Below the clamped joint of a turbo downpipe, this flange passes the gas on into a flexible section. From its sealing face as datum, the flange above brings a spigot 85.6 mm wide and 2.5 mm long, with a 79.5 mm bore. A V-band clamp for 103.6 mm rims with 4.3 mm edges and 20° backs holds the pair, its jaws reaching in to 96 mm. The flexible unit, in stainless 304, begins 16 mm behind the face; its bore is 76.5 mm and free for 8 mm, and the pipe after it is 73.2 mm inside. Expect 900 °C, 1 bar gauge and a band pull of about 6 kN, on 400 pieces a year.

Three jobs share this ring: it seals, narrows the bore and carries the flex unit. Turning it in one piece from thick-walled 304 tube saves a separate reducer and its seam.

The recess is 86 mm wide and 3 mm deep. It centres the spigot with 0.2 mm a side and leaves 0.5 mm beyond its end, so the flat faces meet. Behind it the bore funnels from 79.5 to 73.2 mm over 7 mm, without a ledge against the gas.

The 90 mm hub clears the clamp's jaws by 3 mm a side and stops 11 mm from the face. From there a neck of 76.2 mm with a 1.5 mm wall runs on for 13 mm. The first 5 mm stay bare so that a torch can reach the weld all round; the last 8 mm enter the flex unit with 0.15 mm a side.

The part in OpenSCAD (millimetres):

```openscad
// Lower flange.

$fn = 180;

BEVEL = 0.5;
WALL = 1.5;
PIPE_D = 76.2;
// flank and rim edge of standard V-band flanges
V_ANGLE = 20;
RIM_W = 4.3;
// rim of a 3 1/2 in V-band flange
RIM_D = 103.6;
HUB_D = 90;
HUB_L = 11;
JOINT_BORE = 79.5;
RECESS_D = 86;
RECESS_L = 3;
// the neck lies bare for the torch before it enters the flex unit
WELD_ROOM = 5;
NECK_L = 8;
FUNNEL_L = 7;

NECK_END = HUB_L + WELD_ROOM + NECK_L;

// Profile points are [diameter, z].
LOWER_BACK = [
    [PIPE_D - 2 * BEVEL, NECK_END],
    [PIPE_D, NECK_END - BEVEL],
    [PIPE_D, HUB_L],
    [HUB_D - 2 * BEVEL, HUB_L],
    [HUB_D, HUB_L - BEVEL],
    [HUB_D, RIM_W + (RIM_D - HUB_D) / 2 * tan(V_ANGLE)],
    [RIM_D, RIM_W]
];
LOWER_FACE = [
    [RIM_D, BEVEL],
    [RIM_D - 2 * BEVEL, 0]
];
LOWER_INSIDE = [
    [RECESS_D + 2 * BEVEL, 0],
    [RECESS_D, BEVEL],
    [RECESS_D, RECESS_L],
    [JOINT_BORE, RECESS_L],
    [PIPE_D - 2 * WALL, RECESS_L + FUNNEL_L],
    [PIPE_D - 2 * WALL, NECK_END]
];
outline = concat(LOWER_BACK, LOWER_FACE, LOWER_INSIDE);

rotate_extrude()
    polygon([for (p = outline) [p[0] / 2, p[1]]]);
```
